Wanted: the piece that joins a cylinder's hollow rod to the knuckle of a clamp linkage.

Datum is the rod's front face. The rod is 30 mm in diameter, with an M20 x 1.5 thread 28 mm deep. The knuckle's rear face stands at 31 mm; it has an M14 x 1.5 thread 22 mm deep, and a 12.8 mm lock nut sits behind it. Turning the knuckle sets the clamp's closed position, and it should be able to come back by 5 mm. The tip must be held with a spanner while the nut is tightened.

The knuckle's pin is at 70 mm. There the linkage pushes back with up to 550 N and, at the closed end, sideways with 101 N. The place is indoors, with some grease about. One machine, one tip.

Sideways force decides this part. The pin is 57 mm ahead of the front stud's root, so 101 N bends it with 5.8 N m. At the 11.6 mm thread relief that is 32 x 5,760 / (pi x 11.6³) = 38 MPa, and the thrust adds 5 MPa, which is little for 303 stainless.

The tip is turned, with an M20 x 1.5 stud 24 mm long behind and an M14 x 1.5 stud 34 mm long in front. The front stud enters the knuckle by 16 mm. Between them is a 28 mm collar, 13 mm long, which leaves 5.2 mm to the lock nut for adjustment.

Two flats, 22 mm across, are milled on the collar for the spanner. They stop 3 mm short of the rod, so a full round rim bears on its end.

The part in CadQuery (millimetres):

```python
"""Clamp rod tip, drawn along z: the rod's front face is at z = 0 and the knuckle lies toward +z."""

import cadquery as cq

TIP_STUD = (14, 34)  # rod tip: thread and length
ROD_D = 30
TIP_COLLAR = 13
TIP_RIM = 3
TIP_FLATS = 22
TIP_THREAD = (20, 24)


def stud(d, length, pitch):
    """A thread's corners from its shoulder at z = 0 outward: relief, thread and lead-in."""
    root = d / 2 - 0.8 * pitch
    return [(root, 0), (root, 2 * pitch), (d / 2, 2 * pitch), (d / 2, length - pitch), (d / 2 - pitch, length)]


r = ROD_D / 2 - 1
profile = [
    (0, -TIP_THREAD[1]),
    *[(a, -z) for a, z in reversed(stud(*TIP_THREAD, 1.5))],
    (r, 0),
    (r, TIP_COLLAR - 1),
    (r - 1, TIP_COLLAR),
    *[(a, TIP_COLLAR + z) for a, z in stud(*TIP_STUD, 1.5)],
    (0, TIP_COLLAR + TIP_STUD[1]),
]
part = cq.Workplane("XZ").polyline(profile).close().revolve(360, (0, 0), (0, 1))

# spanner flats
flats = (
    cq.Workplane("XY", origin=(0, 0, TIP_RIM))
    .pushPoints([(0, way * (TIP_FLATS + r) / 2) for way in (-1, 1)])
    .rect(2 * ROD_D, r)
    .extrude(TIP_COLLAR - TIP_RIM)
)

result = part.cut(flats)
```
